At each end of a pool robot's filter cartridge, something must hold two opposite panels onto the frame between them, and come off by hand for rinsing. Taking the cartridge's centre and foot as datum, the panels' borders end 124 out and have inner edges 110 out. Their outer faces slope: 27.6 from the middle plane at height 36, and 25.8 at height 56. A small rib on each border begins at height 56.1. The cartridge slides past other parts with only a few millimetres to spare. The pump's flow pushes the panels gently apart. It is used wet, every week or so, and 120,000 a year are needed.

A springy U reaches round the end and hooks behind both borders. Acetal suits it, since it springs many times without cracking and hardly swells in water. The pool's chlorine does attack it slowly. Once the clip is on, its arms are nearly slack, which spares them, but a clip that turns chalky or shows cracks must be replaced.

Each arm is about 14 long and 2 thick, and its barb is 0.8 deep. Snapping on strains the arm by 1.5 × 2 × 0.8 / 14.4² = 1.2 %, which is safe for repeated use. The tips slope outward, so a push opens the arms.

The arms lean with the panels, and the clip is narrower at the top. It can't slip down, where the cartridge is wider, and the ribs just above its 20 mm height stop it from moving up.

It is injection moulded and drawn along its height. The barbs then run along the draw and need no slides, while the taper helps it off the core. Arms and back stand only about 2 outside the panels.

The model, in CadQuery:

```python
"""Filter end clip. Spans an end of a cartridge and holds the side rails of both panels on the frame."""

import math
import cadquery as cq

LONG_DRAFT = 0.6  # degrees, on the back, the barbs and the tips
FILTER_L = 244
FILTER_H = 160
FILTER_FOOT = 24
FILTER_HEAD = 9
FILTER_RIB = 7
FILTER_RAIL = 12
FILTER_CLIP_W = 20
SKIRT_T = 2
END_CLIP_Z, CLIP_BARB = 36, 0.8


def lean(depth, draft):
    return abs(depth) * math.tan(math.radians(draft))


def filter_edge(z):
    """How far the frame's sloping edge lies from the middle of the cartridge at that height."""
    return FILTER_FOOT - z * (FILTER_FOOT - FILTER_HEAD) / FILTER_H


sections = []
for z in (END_CLIP_Z, END_CLIP_Z + FILTER_CLIP_W):
    draft, face = lean(z - END_CLIP_Z, LONG_DRAFT), filter_edge(z) + FILTER_RIB + 0.05
    back, hook = FILTER_L / 2 + SKIRT_T + 0.25 - draft, FILTER_L / 2 - FILTER_RAIL - 0.15 + draft
    half = [(face, back), (face, hook), (face - CLIP_BARB, hook), (face - CLIP_BARB, hook - 0.8), (face + 1, hook - 3.5), (face + 2, hook - 3.5), (face + 2.2, back + 2.2)]
    sections.append([*half, *[(-x, y) for x, y in half[::-1]]])

clip = (
    cq.Workplane("XY", origin=(0, 0, END_CLIP_Z))
    .polyline(sections[0])
    .close()
    .workplane(offset=FILTER_CLIP_W)
    .polyline(sections[1])
    .close()
    .loft(ruled=True)
)

result = clip
```
